Where two links of a robot arm meet, twelve flush screw heads sit round a collar and must be covered, and the seam beside them closed against splashes to IP54. From the collar's shoulder, the collar is 86.6 mm in diameter and 9.6 mm wide, the screws lie at 5 mm, and a smooth flat face of up to 89 mm diameter stands opposite at 10 mm. At two of the three seams in each arm this face turns at up to 30 rpm; technicians must get at the screws without taking the arm apart, and 12,000 pieces are needed a year.

An endless band of moulded NBR covers the screws and seals the seam in one piece, and it can be slid aside by hand. Its bore is 85.1 mm, so the 86.6 mm collar stretches it by 1.8% and it grips without glue or a clamp.

The collar ends 0.4 mm short of the opposite face. The band is moulded 10.3 mm wide. Rubber keeps its volume, so the 1.8% stretch narrows it by half as much, 0.9%, to 10.2 mm, and its far edge presses on that face by 0.2 mm. Over its last 1.3 mm this edge narrows to a lip 0.5 mm wide. A full-width edge, almost 2 mm thick, would press harder for the same 0.2 mm and drag more. At 30 rpm the lip slides at only π × 0.088 × 0.5 = 0.14 m/s, which rubber stands on a smooth partner.

The part in CadQuery (millimetres):

```python
"""Large flat ring."""

import cadquery as cq

STRETCH = 1.5
FLAT_RING = 1.2
SEAL_LIP, LIP_SQUEEZE = 1.3, 0.3

port_r = 44.5
ring = 10  # width of a flat ring
collar_r = port_r - FLAT_RING


def flat_ring_outline():
    """Stretched over the collar; the lip on its far edge presses on the flat face opposite."""
    bore, tip = collar_r - STRETCH / 2, ring + LIP_SQUEEZE
    return [(bore, 0), (port_r, 0), (port_r, tip - SEAL_LIP), (collar_r + 0.25, tip), (collar_r - 0.25, tip), (bore, tip - SEAL_LIP)]


result = cq.Workplane("XZ").polyline(flat_ring_outline()).close().revolve(360, (0, 0, 0), (0, 1, 0))
```
